Wanted: the spacer that surrounds a porous titanium sheet in an electrolyser cell and carries the clamp load past it. It lies between a silicon wafer, 162 mm square, and a membrane border. Datum: cell centre.

- The titanium is 0.25 thick and 115 × 148, with tongues 101.6 high that reach x = -62.5 (middle at y = -14) and x = 62.5 (y = 14). It must never stand proud of the spacer.
- Water enters from slots 8.5 × 48 at (-67, 13) and (-67, -41), and leaves by the same pattern turned half round.
- Rubber rings round (-67, 53) and (67, -53) must pass through to the membrane. Their grooves reach a radius of 5.9.
- A rubber bead, 1.2 wide, presses on it 78 from the centre lines. At each dowel, and likewise at (-65, -75), it turns inward and passes 5.1 from that point, so the dowels stand outside it.
- Dowels of 4 at (-71, 69), (71, -69) and (65, 75).
- Up to about 26 MPa, in water up to 80 °C.
- 10,400 a year.

The spacer is a hard stop, so its thickness matters more than anything else. I take polyetherimide film of 0.25, which bears hot water and load, and gauge it so that each frame is paired with titanium as thick or slightly thinner. Die-cutting suits flat film at 10,400 a year.

The window leaves 0.2 round the titanium and runs on to x = 71.25, taking in both water slots of each side. Water therefore enters without crossing a film edge. Round openings of radius 6.1 stand 0.2 back from the rubber rings' grooves. The closed border outside the window covers the bead.

One dowel hole is round, 4.2, and locates the film. The opposite one is a slot of 5.2 × 4.2 pointing at the first, so differences in length don't buckle the film. The third is 5.2 round and only prevents wrong laying.

The part in build123d (millimetres):

```python
"""Anode frame. Its window opens into the water manifolds."""

import math
from build123d import *

CELL = 162
FRAME_R = 1
ANODE_FRAME_T = 0.25
ACTIVE_W, ACTIVE_H, WINDOW_R = 107, 140, 2  # the cell's active area, 150 cm2, and its corners
TITANIUM_LAP = 4
TITANIUM_PLAY = 0.2  # all round in the anode frame's window
TONGUE_ROOT_R = 0.8
DOWEL_X, DOWEL_Y = 71, 69  # the pair, from the stack's axis
KEY_X, KEY_Y = 65, 75  # the third
DOWEL_HOLE = 4.2  # in wafers, films and pads
DOWEL_SLOT = 5.2  # the films' second hole is this long toward the first, and their third this wide
PORT_X = -67
GAS_PORT_Y = 53
WATER_SLOT_Y = (13, -41)
WATER_SLOT_W, WATER_SLOT_L = 8.5, 48
GAS_MANIFOLD_D = 6
GROOVE_W = 1.8
LIP_PLAY = 0.2  # the frames stand back this far from a lip's groove
RING_OFFSET = 2
LIP_BERTH = GROOVE_W / 2 + LIP_PLAY  # from the middle of a lip to the frame behind it
WATER_MIDDLE, WATER_SPAN = sum(WATER_SLOT_Y) / 2, WATER_SLOT_Y[0] - WATER_SLOT_Y[1] + WATER_SLOT_L  # over both slots of one side


def both_halves(points):
    return [*points, *[(-x, -y) for x, y in points]]


WATER_SLOTS = both_halves([(PORT_X, y) for y in WATER_SLOT_Y])
GAS_PORTS = both_halves([(PORT_X, GAS_PORT_Y)])
DOWELS = [*both_halves([(-DOWEL_X, DOWEL_Y)]), (KEY_X, KEY_Y)]


def water_manifolds_sketch():
    with BuildSketch() as manifolds:
        with Locations(*WATER_SLOTS):
            SlotOverall(WATER_SLOT_L, WATER_SLOT_W, rotation=90)
    return manifolds.sketch


def gas_manifolds_sketch():
    with BuildSketch() as manifolds:
        with Locations(*GAS_PORTS):
            Circle(GAS_MANIFOLD_D / 2)
    return manifolds.sketch


def film_sketch():
    with BuildSketch() as film:
        RectangleRounded(CELL, CELL, FRAME_R)
        add(water_manifolds_sketch(), mode=Mode.SUBTRACT)
        add(gas_manifolds_sketch(), mode=Mode.SUBTRACT)
        with Locations(DOWELS[0]):
            Circle(DOWEL_HOLE / 2, mode=Mode.SUBTRACT)
        with Locations(DOWELS[1]):
            SlotOverall(DOWEL_SLOT, DOWEL_HOLE, rotation=-math.degrees(math.atan2(DOWEL_Y, DOWEL_X)), mode=Mode.SUBTRACT)
        with Locations(DOWELS[2]):
            Circle(DOWEL_SLOT / 2, mode=Mode.SUBTRACT)
    return film.sketch


def window_sketch(grown):
    with BuildSketch() as window:
        RectangleRounded(ACTIVE_W + 2 * grown, ACTIVE_H + 2 * grown, WINDOW_R + grown)
    return window.sketch


def tongued_sketch(reach, tip_r, inset=0):
    """The anode's room, made smaller by inset, with a tongue toward each side's water manifolds."""
    lap, span = TITANIUM_LAP + TITANIUM_PLAY - inset, WATER_SPAN - 2 * inset
    with BuildSketch() as room:
        add(window_sketch(lap))
        with Locations(*both_halves([(-reach / 2, WATER_MIDDLE)])):
            RectangleRounded(reach, span, tip_r)
        roots = both_halves([(-ACTIVE_W / 2 - lap, WATER_MIDDLE + side * span / 2) for side in (1, -1)])
        fillet([room.vertices().sort_by_distance((*root, 0))[0] for root in roots], TONGUE_ROOT_R + inset)
    return room.sketch


def anode_lips_sketch(grown=0):
    """What the middles of the anode's lips enclose, grown all round: the gas manifolds."""
    with BuildSketch() as rooms:
        with Locations(*GAS_PORTS):
            Circle(GAS_MANIFOLD_D / 2 + RING_OFFSET + grown)
    return rooms.sketch


with BuildPart() as frame:
    extrude(film_sketch(), amount=ANODE_FRAME_T)
    extrude(tongued_sketch(WATER_SLOT_W / 2 - PORT_X, WATER_SLOT_W / 2), amount=ANODE_FRAME_T, mode=Mode.SUBTRACT)
    extrude(anode_lips_sketch(LIP_BERTH), amount=ANODE_FRAME_T, mode=Mode.SUBTRACT)

result = frame.part
```
